I need a cushion for the pin that ends a robot's base rotation. The pin is 38 mm across and swings 17° each way about a cross pivot, in a pocket of an iron casting. At each end of the swing the pocket's end wall lies parallel to the pin, 28 mm from its axis. Measured straight up from the pivot, the pocket is wide enough for a cushion only between 14 and 100 mm, and there it is at least 58 mm wide. At the drive's peak torque the pin presses on the wall through your part with about 75 kN. It sits outdoors, may get wet, and is replaced after a crash. We need 500 a year.

The pin and the sloping wall leave 28 − 19 = 9 mm, so the part is a plain sleeve, 56 mm outside. That also leaves 1 mm each side in the 58 mm pocket. It is moulded in chloroprene, which stands weather, at a hard 90 Shore A.

Length is what I can use to lower the pressure. With the pin tilted 17°, the sleeve's corners stay between the 14 and 100 mm levels up to about 72 mm, so I make it 70. The sleeve is round and the wall flat, so they meet only on a strip. Even with the rubber pressed to half its 9 mm, the strip is 2 × √(28² − 23.5²) = 30 mm wide, and the mean pressure is 75,000 / (30 × 70) = 36 MPa. That is far more than rubber buffers are usually loaded with, and whether a sleeve survives it has to be tested. If it splits, the same shape in polyether polyurethane of 55 Shore D is the next to try.

The bore is 38.06 mm, which leaves a thin film for bonding to the pin. One outer edge is rounded to 2 mm.

The model, in OpenSCAD:

```openscad
// Stop sleeve. z runs up along the pin from the sleeve's lower end, which is bonded 24 mm above the pivot's axis; the rounded edge is at the top.

$fn = 96;

STOP_PIN_D = 38;
STOP_SLEEVE_D = 56;
STOP_SLEEVE_L = 70;

bore = STOP_PIN_D + 0.06;
edge_r = 2;
eps = 0.01;

module sleeve_profile() {
    r = STOP_SLEEVE_D / 2;
    polygon([
        [bore / 2, 0],
        [r, 0],
        for (a = [0 : 5 : 90])
            [r - edge_r + edge_r * cos(a), STOP_SLEEVE_L - edge_r + edge_r * sin(a)],
        [bore / 2, STOP_SLEEVE_L]
    ]);
}

rotate_extrude() sleeve_profile();
```
